Robot grippers lift warm, soft mouldings from a mould, and this piece is the face that touches them.

- It lies on a flat metal plate 20 mm wide and 4 mm thick, with 25.75 mm of length free. Datum: the middle of the gripping area, 12.5 mm from the plate's free end.
- The plate has four 4 mm holes at ±5.75 mm along and ±4.75 mm across. From the far side they are counterbored 6.5 mm wide and 2.2 mm deep. At most 0.3 mm may stand out behind the plate.
- The gripped surface should lie 4 mm above the plate at its long edges.
- Parts are round or flat, 25 to 30 mm across, and must not be marked. Grip force is up to 35 N, and friction alone holds the part.
- An operator changes it by hand, without tools or glue.
- Yearly need: 2,000.

Soft contact with warm plastic points to silicone. Moulding forms the face and the fastening in one piece, and the mould parts on the pad's flat back.

Four headed studs replace glue. Each neck is 3.9 mm across, for a 4 mm hole, and the 4.9 mm head snaps out into the counterbore. The plate is 1.8 mm thick under the head and the neck only 1.65 mm long, so the stretched stud draws the pad onto its seat. The head tapers to 4.2 mm at its tip to enter easily, and, with the neck stretched, stands at most 0.15 mm out of the plate's back. Because the heads are undercut, they must strip out of the mould, which soft silicone allows.

The pad measures 25 × 20 mm. Its face is hollowed 0.8 mm across the width, so a round part settles in the middle. Thirteen ribs run across it, with grooves 0.35 mm deep between them.

The part in OpenSCAD (millimetres):

```openscad
// Pad.

$fn = 96;

PADDLE_W = 20;
PADDLE_T = 4;
STUD_PITCH_L = 11.5;
STUD_PITCH_W = 9.5;
STUD_CBORE_DEPTH = 2.2;
PAD_L = 25;
PAD_T = 4;
PAD_CORNER_R = 0.8;
PAD_HOLLOW = 0.8;
RIBS = 13;
RIB_DEPTH = 0.35;
RIB_GAP = 1.2;
STUD_D = 3.9;
STUD_PRELOAD = 0.15;  // the neck is this much short, and draws the pad onto its seat
STUD_HEAD_D = 4.9;
STUD_TIP_D = 4.2;
STUD_TIP_R = 0.5;
STUDS = [for (s = [[-1, -1], [1, -1], [1, 1], [-1, 1]])
    [s.x * STUD_PITCH_L / 2, s.y * STUD_PITCH_W / 2]];

hollow_r = (pow(PADDLE_W / 2, 2) + pow(PAD_HOLLOW, 2)) / (2 * PAD_HOLLOW);
crest = PAD_T - PAD_HOLLOW;
rib_pitch = PAD_L / RIBS;
neck = PADDLE_T - STUD_CBORE_DEPTH - STUD_PRELOAD;
eps = 0.01;

module blank() {
    linear_extrude(PAD_T + RIB_DEPTH)
        offset(r = PAD_CORNER_R)
            square([PAD_L - 2 * PAD_CORNER_R, PADDLE_W - 2 * PAD_CORNER_R], center = true);
}

// the hollow, ribbed face
module hollow() {
    sweep = 24;  // reaches past both long sides of the pad
    translate([0, 0, crest + hollow_r])
        rotate([0, 90, 0])
            rotate([0, 0, -sweep / 2])
                rotate_extrude(angle = sweep, $fn = 720)
                    polygon(concat(
                        [[hollow_r - PAD_T, -PAD_L], [hollow_r, -PAD_L]],
                        [for (i = [0 : RIBS - 2])
                            let (y = (i - (RIBS - 2) / 2) * rib_pitch)
                            for (p = [[0, -RIB_GAP / 2], [RIB_DEPTH, 0], [0, RIB_GAP / 2]])
                                [hollow_r + p.x, y + p.y]],
                        [[hollow_r, PAD_L], [hollow_r - PAD_T, PAD_L]]
                    ));
}

// headed stud that snaps through the paddle
module stud() {
    taper = atan((STUD_HEAD_D - STUD_TIP_D) / 2 / (PADDLE_T - neck));
    tip_x = STUD_TIP_D / 2 - STUD_TIP_R * tan((90 - taper) / 2);  // centre of the tip's rounding
    steps = 24;
    rotate_extrude()
        polygon(concat(
            [[0, -PADDLE_T]],
            [for (i = [0 : steps])
                let (a = -90 + (90 - taper) * i / steps)
                [tip_x + STUD_TIP_R * cos(a), -PADDLE_T + STUD_TIP_R * (1 + sin(a))]],
            [
                [STUD_HEAD_D / 2, -neck],
                [STUD_D / 2, -neck],
                [STUD_D / 2, eps],
                [0, eps]
            ]
        ));
}

union() {
    difference() {
        blank();
        hollow();
    }
    for (p = STUDS)
        translate(p) stud();
}
```
